The control cabinet of a sowing machine hangs from a rail by two upper bolts. Its lower edge needs two fixing points on the pump cradle behind it; design that point.

Datum is the top front edge of the cradle's beam, a 30 mm square steel tube with a 2 mm wall and corners rounded by 3 mm. The cabinet's back, 1.5 mm sheet, lies in the plane of the beam's front face. Its M8 bolt is 16 mm long and comes from inside the cabinet, 15 mm above the datum. One fitter works from inside the cabinet and cannot reach behind it.

Allow 150 N down and 100 N forward or back at each bolt. The place is damp. Fifty a year.

Nobody can hold a nut behind the cabinet, so the thread has to be in the lug. A small upright block welded on the beam does it: 40 mm wide, 30 mm high and 8 mm thick, in S235, with its front flush with the beam.

The M8 hole is in the middle, which puts it 15 mm above the beam. Eight millimetres gives one diameter of thread, and the bolt passes right through it.

Bending is slight. The beam's corner is rounded by 3 mm, so the foot stands on a strip of 40 x 5 mm. 100 N forward at 15 mm is 1.5 N m, and 150 N down at the front face, 5.5 mm ahead of the strip's middle, adds 0.8 N m. Together that is 2.3 N m, or 14 MPa.

The blank is laser-cut and tapped, then welded on in a jig along its back and ends, so that no bead stands proud where the cabinet lies. The cradle is powder coated after that, with the thread plugged. The lug may go on back to front or upside down, but not on its short side, which would put the hole 20 mm above the beam; a pin in the jig, through the hole, prevents that.

The part in build123d (millimetres):

```python
"""Cabinet lug. The origin is the middle of the hole on the front face, 15 mm above the beam's top front edge; y is upright, and z points to the rear."""

from build123d import *

LUG_H = 30
LUG_T = 8
CUT = Mode.SUBTRACT


def field(x0, x1, y0, y1, r=0, mode=Mode.ADD):
    with Locations(((x0 + x1) / 2, (y0 + y1) / 2)):
        RectangleRounded(x1 - x0, y1 - y0, r, mode=mode) if r else Rectangle(x1 - x0, y1 - y0, mode=mode)


def holes(d, places):
    with Locations(*places):
        Circle(d / 2, mode=CUT)


x0 = -20
x1 = 20
y0 = -LUG_H / 2
y1 = LUG_H / 2
t = LUG_T
d = 8
places = [(0, 0)]
r = 1

with BuildPart() as plate:
    with BuildSketch():
        field(x0, x1, y0, y1, r)
        if d:
            holes(d, places)
    extrude(amount=t)

result = plate.part
```
